Design the sliding wedge that closes four chuck jaws at once. Depths are from its own front face.

- It slides 16 mm in a 130 mm H6 bore; there is axial room for 42 mm of length.
- Four jaw hooks at 90 degrees, 34 mm wide and 11.92 mm thick radially, lean outward 13 degrees to the rear. With the jaws closed, their inner face is 32.04 mm from the axis at depth 0. Each hangs on a 14 mm web on its outer side. They reach 20 mm deep closed and 36 mm open.
- M12 bolts run past on a 133.4 mm circle, midway between the hooks.
- A fixed 56 mm sleeve enters along the axis.
- Behind, a 114 mm ring with its front at depth 27 mm, notched to clear the hooks, is held by four M10 screws on 93 mm, midway between the hooks. A 66 mm nut nose stands up to 5.5 mm ahead of it.
- Pull 38 kN at every clamping, with grease; half that if only two jaws bear. Need: 400 a year.

Every clamping slides the hooks under load, so the grooves need a hard surface on a tough core. The plunger is turned from 20MnCr5, grooved on a tilted indexer, tapped, case hardened with the M10 threads masked against the carbon, and ground.

Four T-grooves, 36 mm wide and 12 mm radially with a 20.5 mm mouth, slope at 13 degrees. Closed, each hook bears on two strips of about 6 x 18.5 mm; 30 kN on them is roughly 140 MPa. The grooves run right through, so the tools can leave. Drilled 12.2 mm ends round the lips' roots, and 1 mm chamfers lead the hooks in.

The outside is 129.96 mm, so the bolts need scallops in the rim. Staying inside the bolts would have thinned the metal outside the grooves.

A skirt, slotted by the grooves' mouths, surrounds the ring and brings the guiding length to 41 mm. It is 7.9 mm thick, but only 2.8 mm at the scallops. The 56.5 mm bore clears the sleeve, and a 67 mm pocket takes the nut's nose.

The part in build123d (millimetres):

```python
"""Wedge plunger."""

from math import cos, radians, sin, tan
from build123d import *

PITCH = {4: 0.7, 5: 0.8, 6: 1, 8: 1.25, 10: 1.5, 12: 1.75, 60: 2}  # ISO 261
EDGE = 0.5
PLAY = 0.04  # ground slides
JAWS = (0, 90, 180, 270)
BETWEEN = 45
WEDGE, STROKE = 13, 16
SLOPE = tan(radians(WEDGE))
LEAD = 1  # chamfers that lead the hooks into the wedge grooves
BODY_L = 91
CAVITY_D, CAVITY_Z = 130, -28  # the bolt holes run on as flutes in its wall
RECESS_H = 5
RECESS_Z = RECESS_H - BODY_L
BOLT_CIRCLE, BOLT_CLEAR = 133.4, 13.5  # ISO 702-1 A2-6, M12
PLUNGER_L, PLUNGER_BORE = 41, 56.5
GROOVE_X, GROOVE_T, GROOVE_W, GROOVE_NECK = 32, 12, 36, 20.5
GROOVE_END_D = 12.2  # drilled ends round the lips' roots and let the wheel run out
RING_SEAT_D, NUT_ROOM_D, NUT_ROOM_H, SEAT_R = 114.2, 67, 6, 0.8
RING_CIRCLE, RING_TAP, RING_DEPTH = 93, 10, 14
HOOK_W = 34
RING_T = 19
RING_ROOM_H = 4
RING_Z = RECESS_Z - RING_ROOM_H + RING_T + STROKE - CAVITY_Z
DOWN = (Align.CENTER, Align.CENTER, Align.MAX)


def circle(d, start=BETWEEN, count=4):
    """Evenly spaced (x, y) on a circle."""
    angles = [radians(start + 360 * i / count) for i in range(count)]
    return [(d / 2 * cos(a), d / 2 * sin(a)) for a in angles]


BOLTS = circle(BOLT_CIRCLE)
RING_SCREWS = circle(RING_CIRCLE)


def rear(points, z=0):
    return [Pos(x, y, z) * Rot(180, 0, 0) for x, y in points]


def core(size):
    """The tap drill."""
    return round(size - PITCH[size], 1)


def drilled(size, depth):
    """Depth of the core hole under a blind thread."""
    return depth + 3 * PITCH[size]


def tapped(size, depth, edge=EDGE):
    CounterSinkHole(size / 2, size / 2 + edge, depth, 90)
    Hole(core(size) / 2, drilled(size, depth))


GROOVE_ENDS = [((GROOVE_X + GROOVE_T / 2) * cos(radians(WEDGE)), side * GROOVE_W / 2)  # seen along a groove
               for side in (1, -1)]

with BuildPart() as groove:
    with BuildSketch():
        with Locations((GROOVE_X, 0)):
            Rectangle(GROOVE_T, GROOVE_W, align=(Align.MIN, Align.CENTER))
            Rectangle(CAVITY_D / 2, GROOVE_NECK, align=(Align.MIN, Align.CENTER))
    extrude(amount=2 * PLUNGER_L, dir=Vector(SLOPE, 0, -1).normalized())
    with Locations(Rot(0, -WEDGE, 0)), Locations(GROOVE_ENDS):
        Cylinder(GROOVE_END_D / 2, PLUNGER_L, align=DOWN)
    with BuildSketch():
        with Locations((GROOVE_X + GROOVE_T / 2, 0)):
            SlotCenterToCenter(HOOK_W, GROOVE_T + 2 * LEAD, rotation=90)
    extrude(amount=-2 * LEAD, taper=45)
with BuildPart() as plunger:
    Cylinder((CAVITY_D - PLAY) / 2, PLUNGER_L, align=DOWN)
    Hole(PLUNGER_BORE / 2)
    chamfer(plunger.edges().filter_by(GeomType.CIRCLE), EDGE)
    for d, z in ((RING_SEAT_D, RING_Z), (NUT_ROOM_D, RING_Z + NUT_ROOM_H)):
        with Locations((0, 0, z)):
            Cylinder(d / 2, PLUNGER_L, align=DOWN, mode=Mode.SUBTRACT)
        fillet(plunger.edges().filter_by(GeomType.CIRCLE).sort_by_distance((d / 2, 0, z))[0], SEAT_R)
    with PolarLocations(0, len(JAWS)):
        add(groove.part, mode=Mode.SUBTRACT)
    with Locations(BOLTS):  # scallops for the mounting bolts
        Hole(BOLT_CLEAR / 2)
    with Locations(rear(RING_SCREWS, RING_Z)):
        tapped(RING_TAP, RING_DEPTH)

result = plunger.part
```
